A 120 g webcam needs a thread in its plastic underside so that it can stand on a tripod.

- Thread: 1/4-20 UNC, for the usual short camera screw, open at the bottom.
- The socket is held in the moulded bottom shell, whose boss may be up to 12.6 mm across. Above the socket's mouth there is 8 mm of height.
- The rubber foot leaves a hole of Ø9.7 round the mouth, and some plastic must remain visible between them.
- Pull: a hand's 50 N on the head, up to 20 mm from the thread, levers over the edge of a 20 mm tripod plate. That gives 50 N × (20 − 10) / 10 = 50 N. Tightening the camera screw by hand, with some 0.5 N m, adds about 0.5 N m / (0.2 × 0.00635 m) = 390 N, so 440 N in all.
- Twist: 1 N m, when someone forces the head round against its stop.
- Screwed on and off often, indoors.
- Quantity: 200,000 a year.

Frequent use would wear a plastic thread, so this is a metal insert. Free-cutting brass C360 turns, knurls and taps quickly from bar, and nickel plating keeps the visible mouth clean.

The body is Ø8.8 and the whole socket 6.7 mm long, which gives the camera screw room. That leaves 1.2 mm of brass outside the thread.

The first 2 mm form a narrower nose of Ø7.5, so the mouth stays small inside the foot's hole; 0.6 mm of brass is left round the thread there. The step behind it is the anchor: its ring of 16.6 mm² bears on plastic when the tripod pulls, 440 N / 16.6 mm² = 27 MPa. That is about half the yield stress of the shell's PC-ABS.

The knurled body takes the twist. 1 N m at a radius of 4.4 mm is 227 N, spread over some 120 mm² of surface, or about 2 MPa. A 0.3 mm chamfer at the mouth leads the screw in.

The part in FreeCAD (millimetres):

```python
"""Tripod socket. Moulded into the bottom shell: the knurl, drawn as a plain cylinder, takes the torque and the shoulder behind its nose the pull."""

import FreeCAD as App
import Part
from FreeCAD import Vector

TRIPOD_L = 6.7
TRIPOD_THREAD = 6.35
TRIPOD_D = 8.8
TRIPOD_NOSE_D = 7.5
TRIPOD_NOSE_H = 2


def profile(*points):
    """Half a section (radius, height) for a revolve about Z."""
    corners = [Vector(r, 0, z) for r, z in points]
    return Part.Face(Part.makePolygon(corners + corners[:1]))


thread, body, nose = TRIPOD_THREAD / 2, TRIPOD_D / 2, TRIPOD_NOSE_D / 2
socket = profile((thread + 0.3, 0), (nose, 0), (nose, TRIPOD_NOSE_H), (body, TRIPOD_NOSE_H), (body, TRIPOD_L - 0.3), (body - 0.3, TRIPOD_L),
                 (thread, TRIPOD_L), (thread, 0.3)).revolve(Vector(0, 0, 0), Vector(0, 0, 1), 360)

result = socket
Part.show(result)
```
